A folding drone arm must click into place when open and when folded, stay pulled against its end stop, and yield in a knock. Please design the spring that does this.

The arm turns on a ring of 5 mm radius. Two grooves in the ring, 4.2 mm from the axis at their bottom, have flanks at 42 degrees to the tangent. The ring has 0.1 mm of radial play.

The spring sits beside the ring in two upright slots, each 1 mm wide. Their back faces are 6.15 mm from the hinge axis, their inner edges 17 mm apart and their closed ends 18.8 mm apart. The height free for the spring is 4.6 mm.

The arm should give way at 50 to 90 N mm. In flight it sees less than 5 N mm. Each drone has four of these hinges, which makes 800,000 springs a year, dropped in by hand.

For 50 to 90 N mm at a 5 mm ring the spring must push with roughly 10 to 18 N, in a slot 1 mm wide. A flat leaf across the two slots does that: 301 spring steel, 0.3 mm thick, 4.5 mm wide and 18.6 mm long.

On the 17 mm span its stiffness is 48EI/L³ = 19 N/mm. A nose in the middle, 2.1 mm high over the back, reaches to 4.0 mm from the axis when free. Riding over the ring bends it by about 0.85 mm once the play is taken up, so it pushes with 16 N. The bending stress is then 16 x 17 / 4 / 0.0675 = 1,000 MPa, which calls for hard-rolled strip.

The arm yields before that, while the round of the nose climbs over the groove's edge. The hardest point comes at a slope of about 32 degrees, where the leaf is bent by 0.57 mm and pushes with 11 N. The edge then lies 4.94 mm along and 0.79 mm beside the line from the axis to the nose. At a friction of 0.2, which adds 11 degrees to the slope, the arm yields at 11 x (4.94 x tan 43° + 0.79) = about 60 N mm, within the 50 to 90. Without friction it would be only about 43 N mm, so the grooves must stay free of grease.

The nose has 45 degree ramps and inside radii of 1.2 mm, four times the thickness, so hard strip can be bent. It meets the groove's flank before the bottom and keeps pulling the arm to its stop. The leaf is symmetrical, so either edge can be up; only its nose must face the ring.

The model, in build123d:

```python
"""Detent spring. Built as it leaves the tool: its back on z = 0, its nose up."""

import math
from build123d import *

LEAF_L = 18.6
LEAF_W = 4.5
LEAF_T = 0.3
LEAF_ANGLE = 45
LEAF_R = 1.2
LEAF_RAMP = 1.45


def leaf_wing():
    """The straight length on each side of the leaf's nose."""
    slope = math.radians(LEAF_ANGLE)
    return LEAF_L / 2 - (2 * LEAF_R + LEAF_T) * math.sin(slope) - LEAF_RAMP * math.cos(slope)


r, wing = LEAF_R + LEAF_T / 2, leaf_wing()
with BuildPart() as spring:
    with BuildSketch(Plane.XZ):
        with BuildLine():
            line = Line((-LEAF_L / 2, LEAF_T / 2), (wing - LEAF_L / 2, LEAF_T / 2))
            for turn, length in ((LEAF_ANGLE, LEAF_RAMP), (-2 * LEAF_ANGLE, LEAF_RAMP), (LEAF_ANGLE, wing)):
                bend = JernArc(line @ 1, line % 1, r, turn)
                line = Line(bend @ 1, bend @ 1 + (bend % 1) * length)
        trace(line_width=LEAF_T)
    extrude(amount=LEAF_W / 2, both=True)

result = spring.part
```
